We need the pinion that sits on a stepper motor's shaft and drives three planets, 1,500 a year. Distances run forward from the motor's mounting face.

The shaft is 5 mm (0/-0.012) and ends at 15. Its flat leaves 4.5 mm over and runs 12 mm back from the end. The motor's own pilot stands out to 2. The planets, 18 teeth of module 0.5 at 20 degrees, lie at 8.9 to 14.9 with their axes at 9 mm radius. The pinion passes through an 11 mm hole up to 8.7, and there is 0.8 mm of free room beyond the shaft's end.

Torque is 0.4 N m at stall, in both directions, and the stall comes at every stroke, 500,000 times. The same few teeth take every stall. Assembly should need no depth gauge. Retaining compound is available.

Two tasks are kept apart: centring the gear and turning it. A ground bore of 5.02 mm under the 7 mm of teeth centres it on the shaft. Behind a short relief, a D-shaped hole 4.5 mm long in the hub takes the flat. At stall the flat's edge sees 0.4 N m / (1.5² / 3 × 3.68 mm³) = 145 MPa, and retaining compound fills the play.

The whole gear is 12.3 mm long. The chamfer of its D hole stops on the end of the shaft's flat, which leaves the front flush with the shaft and the teeth over the planets' full width.

The axes at 9 mm call for 18 teeth, 10 mm over the tips. The hub is 7.5 mm, just under the 7.75 mm root, so the hob runs out over it. The steel is 16MnCr5, with the teeth case-hardened against wear. The hub stays soft, so the broached D keeps its shape.

The part in FreeCAD (millimetres):

```python
"""Sun gear. z runs forward from the hub's rear end, which lies 2.7 ahead of the motor's mounting face."""

import math
import FreeCAD as App
import Part
from FreeCAD import Vector

EDGE = 0.3  # lead-in and broken edge
MODULE, PRESSURE_ANGLE, BACKLASH = 0.5, 20, 0.03
SUN_TEETH = 18
GEAR_D = MODULE * (SUN_TEETH + 2)
SUN_W, SUN_HUB = 7, 7.5
MOTOR_SHAFT_D = 5
MOTOR_FLAT, MOTOR_FLAT_L = 4.5, 12  # the usual D-cut, measured over the flat
SUN_L = MOTOR_FLAT_L + EDGE  # the hole's chamfer stops on the end of the flat
SUN_BORE, SUN_PILOT, SUN_RELIEF_D, SUN_RELIEF, SUN_DRIVE_PLAY = MOTOR_SHAFT_D + 0.02, 4, 5.3, 0.8, 0.04
SUN_DRIVE_D, SUN_DRIVE_L = MOTOR_SHAFT_D + SUN_DRIVE_PLAY, SUN_L - SUN_W - SUN_RELIEF
SUN_FLAT = MOTOR_FLAT + SUN_DRIVE_PLAY - SUN_DRIVE_D / 2
SUN_MOUTH = (SUN_DRIVE_D - SUN_PILOT) / 2 + EDGE


def tan(degrees):
    return math.tan(math.radians(degrees))


def polar(radius, degrees):
    return Vector(radius * math.cos(math.radians(degrees)), radius * math.sin(math.radians(degrees)), 0)


SUN = (
    [(SUN_HUB, 0, EDGE), (SUN_HUB, SUN_L - SUN_W), (GEAR_D, SUN_L - SUN_W, EDGE), (GEAR_D, SUN_L, EDGE)],
    [(SUN_PILOT, 0, SUN_MOUTH), (SUN_PILOT, SUN_DRIVE_L), (SUN_RELIEF_D, SUN_DRIVE_L), (SUN_RELIEF_D, SUN_L - SUN_W), (SUN_BORE, SUN_L - SUN_W),
     (SUN_BORE, SUN_L, EDGE)])


def chamfered(outside, inside):
    """Both contours as one loop of points in the XZ plane, with their chamfers cut."""
    loop = [*outside, *inside[::-1]]
    spots = [Vector(corner[0] / 2, 0, corner[1]) for corner in loop]
    cut = []
    for k, (corner, spot) in enumerate(zip(loop, spots)):
        beside = (spots[k - 1], spots[(k + 1) % len(loop)])
        cut += [spot + (other - spot).normalize() * corner[2] for other in beside] if len(corner) > 2 else [spot]
    return cut


def half_section(outside, inside):
    points = chamfered(outside, inside)
    return Part.Face(Part.makePolygon(points + points[:1]))


def flank(teeth, radius, thicker):
    """Half the angle that an involute tooth spans at that radius."""
    pitch = MODULE * teeth / 2
    base = pitch * math.cos(math.radians(PRESSURE_ANGLE))
    roll = math.acos(min(base / radius, 1))
    involute = tan(PRESSURE_ANGLE) - math.radians(PRESSURE_ANGLE) - math.tan(roll) + roll
    return math.degrees((math.pi * MODULE / 2 + thicker) / (2 * pitch) + involute)


def toothed(teeth, low, high, thicker):
    """An involute outline between two radii, with a tooth on +x."""
    start = max(low, MODULE * teeth / 2 * math.cos(math.radians(PRESSURE_ANGLE)))
    radii = [start + (high - start) * part for part in (0, 0.08, 0.25, 0.55, 1)]
    step = 360 / teeth
    edges = []
    for k in range(teeth):
        turn, foot, tip = k * step, flank(teeth, start, thicker), flank(teeth, high, thicker)
        for side in (-1, 1):
            curve = Part.BSplineCurve()
            curve.interpolate([polar(r, turn + side * flank(teeth, r, thicker)) for r in radii])
            edges.append(curve.toShape())
            if start > low:
                edges.append(Part.makeLine(polar(low, turn + side * foot), polar(start, turn + side * foot)))
        edges.append(Part.Arc(polar(high, turn - tip), polar(high, turn), polar(high, turn + tip)).toShape())
        edges.append(Part.Arc(polar(low, turn + foot), polar(low, turn + step / 2), polar(low, turn + step - foot)).toShape())
    return Part.Face(Part.Wire(Part.sortEdges(edges)[0]))


def spur(teeth):
    return toothed(teeth, MODULE * (teeth / 2 - 1.25), MODULE * (teeth / 2 + 1), -BACKLASH)


sun = half_section(*SUN).revolve(Vector(0, 0, 0), Vector(0, 0, 1), 360)
sun = sun.common(spur(SUN_TEETH).extrude(Vector(0, 0, SUN_L))).removeSplitter()
drive = Part.makeCylinder(SUN_DRIVE_D / 2, SUN_DRIVE_L)
drive = drive.cut(Part.makeBox(SUN_DRIVE_D, SUN_DRIVE_D, SUN_DRIVE_L, Vector(SUN_FLAT, -SUN_DRIVE_D / 2, 0)))
sun = sun.cut(drive).removeSplitter()

result = sun
Part.show(result)
```
